Six thin cables leave an instrument through its rear wall. Design the part that grips them, so that a tug never reaches the solder joints, and that closes the opening.

Measure from the top of the terminal board, midway between two M2 screws at x = ±5.6. Each cable is 2 mm thick in a soft silicone sleeve, 3 mm outside and 7 long. The sleeves lie on the board at x = ±1.8, ±9.4 and ±13, running straight back from y = -0.8.

The wall notch is 31 mm wide and open at the top. The wall's outer face is at y = 3.4 and its rim at z = 5.5. A platform moves just above, its underside at z = 6, and must not touch the part or the screw heads, which are 2 mm high and 3.8 across. In the middle the platform is thicker and comes down to z = 4.5: there it is 7.6 mm wide at y = -1.9, and narrows to 1.4 at y = 1.2, where it ends. Ahead of y = -2.3 leave the space to the solder joints. Three of the cables carry 120 V DC, so a metal part must be earthed; the screws go into earthed steel. Indoor use, 300 a year.

Grip comes from squeezing the sleeves. Six grooves, 3 mm wide with round tops, are 2.5 mm deep, so each 3 mm sleeve is pressed 0.5 mm against the board.

The material is 6061-T6, milled and anodised black, but masked under the screw heads, so that bare metal earths the clamp through its screws. The grooves lie in three pairs, with a wall of only 0.6 mm inside each pair, and 1.1 mm of metal remains above each groove.

Under the screws the clamp is 3.6 mm high. With 2 mm heads that makes 5.6, which stays 0.4 mm below the platform. The platform's thicker middle passes 0.9 mm above the clamp and 0.7 mm beside the heads. Along the rear edge a lip 1.1 mm thick rises to 5.5 mm, level with the rim, and closes the notch.

The clamp is 30.6 mm long, with 0.2 mm of play at each end so that it drops in from above, and 5.1 mm from front to back. Two 2.2 mm holes take the screws.

The part in build123d (millimetres):

```python
"""Cable clamp."""

from build123d import *

CLEAR = {2: 2.2, 2.5: 2.7, 6: 6.6}
FLANGE_T = 4
BODY_H = 14.5
FLOOR = 1
XY_T = 5
BRACKET_L, BRACKET_FRONT, BRACKET_REAR, BRACKET_H, BRACKET_R = 30.6, -1.9, 3.2, 2, 0.5  # about the clamp screws
CLAMP_SCREW_PITCH = 11.2
CLAMP_H = 3.6
LIP_T = 1.1
CLAMP_SCREWS = [(side * CLAMP_SCREW_PITCH / 2, 0) for side in (-1, 1)]
SLEEVE_D = 3
GROOVE_DEPTH = 2.5
BOARD_T = 1
CABLE_XS = sorted(side * x for x in (1.8, 9.4, 13) for side in (-1, 1))
XY_Z = FLANGE_T + FLOOR
Z_Z = XY_Z + XY_T
BOARD_Z = Z_Z + BRACKET_H
CLAMP_Z = BOARD_Z + BOARD_T
LIP_H = FLANGE_T + BODY_H - CLAMP_Z


def corners(x0, y0, x1, y1):
    return [(x0, y0), (x1, y0), (x1, y1), (x0, y1)]


def filleted(points, radius):
    with BuildSketch() as plan:
        Polygon(*points, align=None)
        fillet(plan.vertices(), radius)
    return plan.sketch


def bracket_outline():
    """Plan of the clamp, and of the bracket that lies under the terminal board."""
    return filleted(corners(-BRACKET_L / 2, BRACKET_FRONT, BRACKET_L / 2, BRACKET_REAR), BRACKET_R)


with BuildPart() as clamp:
    extrude(bracket_outline(), LIP_H)
    with BuildSketch(Plane.YZ):  # a lip stays, which closes the notch in the wall
        Polygon(*corners(BRACKET_FRONT, CLAMP_H, BRACKET_REAR - LIP_T, LIP_H), align=None)
    extrude(amount=BRACKET_L, both=True, mode=Mode.SUBTRACT)
    with BuildSketch(Plane.XZ):  # grooves shallower than the sleeves, which they press onto the board
        with Locations(*[(x, 0) for x in CABLE_XS]):
            SlotOverall(2 * GROOVE_DEPTH, SLEEVE_D, rotation=90)
    extrude(amount=BRACKET_L, both=True, mode=Mode.SUBTRACT)
    with Locations(*CLAMP_SCREWS):
        Hole(CLEAR[2] / 2)

result = clamp.part
```
